- Sets how deep a 7 to 8 mm cutter shank sits in a collet chuck, and backs it against 1,500 N of drilling thrust.
- Runs in an M10 x 1.5 bore with 22.7 mm of full thread. The bore's front end is the datum; ahead of it the bore is 10.5 mm.
- The collet's back face stands 4.8 mm ahead of the datum when open and 1.2 mm when shut. Its bore closes from 8 to 7 mm, and the screw must not block that stroke.
- Shank ends to be met: from 5 mm ahead of the datum to 7 mm behind it.
- Adjusted by a key through the open collet.
- Two nylon plugs, 3.1 mm across and 1.8 mm long, hold the setting. Their outer ends belong 4.8 mm from the axis.
- Coolant at 20 bar comes from behind and must pass, even behind a solid shank.
- 5,000 a year.

To meet a shank ahead of the thread without blocking the collet, the screw has a narrow tip, 6.6 mm across and 4 mm long. It enters the shut collet with 0.2 mm a side. With the 10 mm threaded part just clear of the shut collet, the tip stands 5.2 mm ahead of the datum; at the back of the full thread it stands 8.7 mm behind.

A 4 mm hexagon socket runs right through, so one hole serves key and coolant, with 14 mm² of area. A solid shank would cover it, so a slot 3 mm wide and 3 mm deep crosses the tip and opens 16 mm².

Slot and chamfer leave 9.5 mm² of end face: 1,500 / 9.5 = 158 MPa, easy for 42CrMo4 at 34 HRC. The screw is turned from bar and broached.

The plug seats are 3 mm holes, so the plugs press in. They are opposite each other, which keeps the screw balanced, and their floors lie 3 mm from the axis.

The model, in FreeCAD:

```python
"""Stop screw. z = 0 is its back end, not the brief's datum; +Z points toward the cutter."""

import math

import FreeCAD as App
import Part
from FreeCAD import Vector

STOP_D = 10
STOP_L = 10
STOP_CHAMFER = 1
KEY_AF, KEY_PLAY, KEY_LEAD = 4, 0.06, 0.5
TIP_D, TIP_L, PORT_W, PORT_DEPTH = 6.6, 4, 3, 3
PLUGS = 2
PLUG_D = 3
PLUG_FLOOR = 3
TIP_Z, PLUG_Z = STOP_L + TIP_L, STOP_L / 2
PLUG_SEATS = [
    App.Placement(Vector(0, 0, 0), App.Rotation(Vector(0, 0, 1), 360 * k / PLUGS))
    * App.Placement(Vector(0, PLUG_FLOOR, PLUG_Z), App.Rotation(Vector(1, 0, 0), -90))
    for k in range(PLUGS)
]

# Thread, and a tip that the collet passes over as it closes
section = [
    (KEY_AF / 2 + KEY_LEAD, 0),
    (STOP_D / 2 - STOP_CHAMFER, 0),
    (STOP_D / 2, STOP_CHAMFER),
    (STOP_D / 2, STOP_L - STOP_CHAMFER),
    (STOP_D / 2 - STOP_CHAMFER, STOP_L),
    (TIP_D / 2, STOP_L),
    (TIP_D / 2, TIP_Z),
    (KEY_AF / 2 + KEY_LEAD, TIP_Z),
    (KEY_AF / 2, TIP_Z - KEY_LEAD),
    (KEY_AF / 2, KEY_LEAD),
]
points = [Vector(x, 0, z) for x, z in section]
profile = Part.Face(Part.makePolygon(points + points[:1]))
screw = profile.revolve(Vector(0, 0, 0), Vector(0, 0, 1), 360)

# Hexagon socket, right through
key_r = (KEY_AF + KEY_PLAY) / 2 / math.cos(math.radians(30))
points = [
    Vector(key_r * math.cos(math.radians(60 * k)), key_r * math.sin(math.radians(60 * k)), 0)
    for k in range(6)
]
socket = Part.Face(Part.makePolygon(points + points[:1])).extrude(Vector(0, 0, TIP_Z))
screw = screw.cut(socket)

# A slot across the tip lets coolant out behind a solid shank
r = PORT_W / 2
port_bottom = TIP_Z - PORT_DEPTH
port_top = TIP_Z + PORT_DEPTH
a = Vector(-r, -TIP_D, port_top)
b = Vector(-r, -TIP_D, port_bottom + r)
c = Vector(r, -TIP_D, port_bottom + r)
d = Vector(r, -TIP_D, port_top)
port = Part.Wire([
    Part.LineSegment(a, b).toShape(),
    Part.Arc(b, Vector(0, -TIP_D, port_bottom), c).toShape(),
    Part.LineSegment(c, d).toShape(),
    Part.LineSegment(d, a).toShape(),
])
screw = screw.cut(Part.Face(port).extrude(Vector(0, 2 * TIP_D, 0)))

# Seats for the lock plugs
for seat in PLUG_SEATS:
    plug = Part.makeCylinder(PLUG_D / 2, STOP_D / 2)
    screw = screw.cut(plug.transformed(seat.toMatrix()))

result = screw
Part.show(result)
```
